- Plain skin panel of a small satellite's upper cone, between two framed faces. Four a year.
- Datum: middle of the lower edge, at the belt; v up the slope, mm. The corner lines are 228.7 apart at v 0 and 83.3 at v 303. The face leans in 40.3°, and the belt's top edge is under its foot.
- Framed faces on both sides: 18 mm flanges lie behind this skin along the corner lines, from about v 40 to 268.
- Behind the foot: a strip up to v 29. Behind the top: a 20 mm tab.
- Doubler inside, 46 × 12, centred at (−47.5, 41).
- On one of the four, an antenna foot: M3 at (0, 256) and (0, 272), cable between them.
- Load: the cone weighs under 8 kg and sees 10 g, shared by eight faces.
- The skin must come out flat and tidy, as visitors see it.

The load is about 100 N a face, so 2 mm sheet is chosen for flatness and handling. A flat blank with no bends is the simplest piece in the cone, and I let it set the others: its laser-cut rivet holes are the pattern through which the flanges behind are drilled. Bending errors next door then don't matter.

The long edges run 2 mm past the corner lines and cover the joint. The foot starts 1.7 mm up the slope, so that its inner corner clears the belt.

The rivets are 2 mm at a pitch of about 17 mm: thirteen along the foot, fourteen down each side, 9 mm in from the corner line and so near the middle of the flange, and four at the top. Three more hold the doubler.

All four faces get the antenna holes, which keeps one drawing and one spare. There are also six spare 6 mm holes. Three of them, at (−69, 96), (−51, 165) and (−27, 265), are placed by the flange behind, which reaches about 17 mm in from the corner line: they clear it by 1.8 to 3.2 mm. Only 7 mm further out, it would cover 3.6 to 5 mm of their width and make them useless.

CAD program (build123d, mm):

```python
"""Upper narrow face, drawn leaning as it stands on the satellite: Z is the satellite's axis, z = 0 the belt's top edge, and the brief's datum lies at (0, -317, 0)."""

from math import atan2, cos, degrees, hypot, radians, sin, sqrt, tan
from build123d import *

CLEAR = {2.5: 2.9, 3: 3.4, 4: 4.5, 5: 5.5, 6: 6.6, 8: 9, 12: 13.5}
P_BELT = {"wide": 305, "narrow": 317}
P_END = {"upper": {"wide": 115, "narrow": 121}, "lower": {"wide": 177, "narrow": 181}}
P_RISE = {"upper": 231, "lower": 282}
FACE_T = 2
FLANGE_FROM = 35
FLANGE_SHORT = 29
LAP = 2
SKIN_RIVET_D, RIVET_STEP, RIVET_EDGE = 2, 17, 9
DOUBLER_RIVETS = [(u, 41) for u in (-64, -47.5, -31)]
SPARE_HOLES = {"upper": [(0, 52), (0, 205), (0, 234), (-69, 96), (-51, 165), (-27, 265)], "lower": [(0, 55)]}
ANTENNA_SCREWS = [(0, 256), (0, 272)]
ANTENNA_LEAD = (0, 264)


def wall(apothem, z, lean=0):
    """The outer surface of a face that looks toward -Y: x runs across it, y up it, z out of it."""
    return Plane((0, -apothem, z), x_dir=(1, 0, 0), z_dir=(0, -cos(radians(lean)), sin(radians(lean))))


def spaced(first, last, step):
    """Evenly spaced values from first to last, about step apart."""
    count = round(abs(last - first) / step)
    return [first + (last - first) * i / count for i in range(count + 1)]


def trapezoid(half_0, v0, half_1, v1):
    return [(-half_0, v0), (half_0, v0), (half_1, v1), (-half_1, v1)]


def sheet(plane, outline, thickness, corner=0, mode=Mode.ADD):
    """Extrudes an outline from plane downward."""
    with BuildSketch(plane) as sketch:
        Polygon(*outline, align=None)
        if corner:
            fillet(sketch.vertices(), corner)
    extrude(sketch.sketch, amount=thickness, dir=-plane.z_dir, mode=mode)


def holes(plane, points, d, depth):
    with BuildSketch(plane) as sketch:
        with Locations(*points):
            Circle(d / 2)
    extrude(sketch.sketch, amount=depth, dir=-plane.z_dir, mode=Mode.SUBTRACT)


OTHER = {"wide": "narrow", "narrow": "wide"}


def p_lean(cone, kind):
    return degrees(atan2(P_BELT[kind] - P_END[cone][kind], P_RISE[cone]))


def p_length(cone, kind):
    return hypot(P_BELT[kind] - P_END[cone][kind], P_RISE[cone])


def p_wall(cone, kind):
    return wall(P_BELT[kind], 0, p_lean(cone, kind))


def p_half(cone, kind, v):
    """Half the width of a face between its outer corners, v from the belt."""
    at_belt, at_end = (sqrt(2) * flats[OTHER[kind]] - flats[kind] for flats in (P_BELT, P_END[cone]))
    return at_belt + (at_end - at_belt) * v / p_length(cone, kind)


def p_foot(cone, kind):
    """Where a face begins, so that its inner corner clears the belt."""
    return FACE_T * tan(radians(p_lean(cone, kind))) + 0.05


def belt_rivets(cone, kind):
    last = p_half(cone, kind, RIVET_EDGE) - 12
    return [(u, RIVET_EDGE) for u in spaced(-last, last, RIVET_STEP)]


def end_rivets(cone):
    v = p_length(cone, "narrow") - RIVET_EDGE
    last = p_half(cone, "narrow", v) - 16
    return [(u, v) for u in spaced(-last, last, RIVET_STEP)]


def seam_rivets(cone):
    """The rows down both edges of a narrow face."""
    rows = spaced(FLANGE_FROM + 10, p_length(cone, "narrow") - FLANGE_SHORT - 13, RIVET_STEP)
    return [(way * (p_half(cone, "narrow", v) - RIVET_EDGE), v) for way in (-1, 1) for v in rows]


cone = "upper"

plane, v0, v1 = p_wall(cone, "narrow"), p_foot(cone, "narrow"), p_length(cone, "narrow")
with BuildPart() as part:
    sheet(plane, trapezoid(p_half(cone, "narrow", v0) + LAP, v0, p_half(cone, "narrow", v1) + LAP, v1), FACE_T)
    holes(plane, belt_rivets(cone, "narrow") + end_rivets(cone) + seam_rivets(cone), SKIN_RIVET_D + 0.1, FACE_T)
    holes(plane, SPARE_HOLES[cone], 6, FACE_T)
    if cone == "upper":
        holes(plane, ANTENNA_SCREWS, CLEAR[3], FACE_T)
        holes(plane, [ANTENNA_LEAD], 4, FACE_T)
        holes(plane, DOUBLER_RIVETS, SKIN_RIVET_D + 0.1, FACE_T)

result = part.part
```
